This is the floor of a small open electric vehicle. It also closes the battery space behind and forms the toe board in front. Sizes are in mm, x forward from the rear axle, z up.

- Standing surface at z = 315, on two frame rails 50 wide (y = ±300 at the batteries) and on sill ledges from y = ±570 to ±600.
- Rear: meet the seat rail's underside, z = 615, x = 343 to 403.
- Front: feet rest at 66 degrees from x = 1,300, up to about z = 600. A hoop's legs pass down at the sides, inner faces at y = ±550.
- Sides: body panels stand at y = ±588 to ±600, with side rails above them at y = ±575 to ±600 from z = 555. Both run back past x = 400.
- Six batteries, 174 kg together, 1,141 across, centred at x = 560. Upright 25 x 6 aluminium bars are welded across before and behind them. M8 rods at y = 0 and ±380.5.
- Pedal arms 8 thick at y = 105 and 275 are lowered in from above, when they fill x = 1,105 to 1,240, and later swing forward to about 1,266.
- Cable grommet for a 40 hole at x = 735, y = -70.
- Control units in a row at x = 735, held by 4.8 tapping screws at y = -552, -442, -417, -327, -245, -155, 0, 240, 370 and 430. Two cable clips under the floor take the same screws, at x = 775, y = -48 and at x = 412, y = 80.
- Hosed down; welded to an aluminium frame; 2,000 a year.

Three surfaces meet in two straight lines, so I make them from one sheet: 3 mm 5052-H32, laser-cut and bent twice at 4 mm inside radius. That leaves no seam between battery space and footwell, and the alloy bends and welds well.

Between the rails the batteries put about 820 N on a 550 mm span, 57 Nm. The two cross bars alone carry that at 45 MPa, so the sheet can stay at 3 mm.

The sheet is 1,200 wide on the sills. It steps in to ±550 from x = 1,250, where the hoop's legs go down, and the toe board is 1,090 wide. The pedal slots are 12 wide, 2 mm clear of each side of the arms, and run from x = 1,104 to 1,272.

Six 12 mm drains lie between the batteries, since washing water would otherwise stand there. The rods get 9 mm holes. The 3.9 mm pilots for control units and cable clips are drilled.

CAD program (CadQuery, mm):

```python
"""Floor."""

import math
import cadquery as cq

FLOOR_Z = 315
SHEET = 3
BODY_Y = 600
BULKHEAD_X = 400
TOE_X, TOE_ANGLE, TOE_TOP, TOE_Y = 1300, 66, 598, 545
HOOP_Y = 560
HOOP_T = 20
DECK_Z = 655
POST = 30
BATTERY_X = 560
PAIR_PITCH = 380.5
PEDAL_X = 1150
BRAKE_Y = 275
THROTTLE_Y = 105
CHEEK_X = (-45, 105)
SIDES = (-1, 1)  # right, left


def sin(a): return math.sin(math.radians(a))


def cos(a): return math.cos(math.radians(a))


def tan(a): return math.tan(math.radians(a))


def toe(z, ahead=0):
    """x of the toe board's face at a height."""
    return TOE_X + (z - FLOOR_Z) / tan(TOE_ANGLE) + ahead / sin(TOE_ANGLE)


POWER_X = 735
POWER_UNITS = {"Controller": (120, 220, 110), "Contactor": (-200, 70, 70), "Fuse block": (-372, 70, 30), "Fuse holder": (-497, 90, 30), "Buzzer": (400, 40, 30)}  # y, length, height
ROD_Y = (-PAIR_PITCH, 0, PAIR_PITCH)
GROMMET_Y, FLOOR_NOTCH_X, CLIP_LOOP = -70, 1250, (0, 22, 14.5)
CLIPS = [(POWER_X + 40, GROMMET_Y + CLIP_LOOP[1]), (BULKHEAD_X + 12, 80)]


def pedal_slot(y):
    x0, x1 = PEDAL_X + CHEEK_X[0] - 1, PEDAL_X + 122
    return (
        cq.Workplane("XY", origin=((x0 + x1) / 2, y, 300))
        .rect(x1 - x0, 12)
        .extrude(20)
        .edges("|Z")
        .fillet(3)
    )


def power_screws():
    return [(POWER_X, y + s * (length / 2 + 10)) for y, length, _ in POWER_UNITS.values() for s in SIDES]


hoop_in = HOOP_Y - HOOP_T / 2
under = FLOOR_Z - SHEET
toe_end = toe(TOE_TOP, SHEET / 2)
du, dv = SHEET / 2 * sin(TOE_ANGLE), SHEET / 2 * cos(TOE_ANGLE)

# bent sheet: bulkhead, floor and toe board
floor = (
    cq.Workplane("XZ")
    .polyline([
        (BULKHEAD_X - SHEET, DECK_Z - 40),
        (BULKHEAD_X - SHEET, under),
        (toe(under, SHEET), under),
        (toe_end + du, TOE_TOP - dv),
        (toe_end - du, TOE_TOP + dv),
        (TOE_X, FLOOR_Z),
        (BULKHEAD_X, FLOOR_Z),
        (BULKHEAD_X, DECK_Z - 40),
    ])
    .close()
    .extrude(BODY_Y, both=True)
)
floor = floor.edges("|Y").edges(">>Z[1]").fillet(4)
floor = floor.edges("|Y").edges("<Z").fillet(4 + SHEET)

# plan outline, notched for the side panels and side rails behind and for the hoop in front
edge = [
    (380, BODY_Y - POST),
    (BULKHEAD_X + 12, BODY_Y - POST),
    (BULKHEAD_X + 12, BODY_Y),
    (FLOOR_NOTCH_X, BODY_Y),
    (FLOOR_NOTCH_X, hoop_in),
    (TOE_X - 12, hoop_in),
    (TOE_X - 12, TOE_Y),
    (1500, TOE_Y),
]
plan = (
    cq.Workplane("XY", origin=(0, 0, 300))
    .polyline(edge + [(x, -y) for x, y in reversed(edge)])
    .close()
    .extrude(DECK_Z - 300)
)
floor = floor.intersect(plan)

for y in (BRAKE_Y, THROTTLE_Y):
    floor = floor.cut(pedal_slot(y))

result = (
    floor.copyWorkplane(cq.Workplane("XY", origin=(0, 0, FLOOR_Z)))
    .pushPoints([(BATTERY_X, y) for y in ROD_Y])
    .hole(9, SHEET)
    .pushPoints([(BATTERY_X + s * 110, y) for y in ROD_Y for s in SIDES])
    .hole(12, SHEET)  # drains between the batteries
    .pushPoints(power_screws() + CLIPS)
    .hole(3.9, SHEET)
    .pushPoints([(POWER_X, GROMMET_Y)])
    .hole(40, SHEET)
)
```
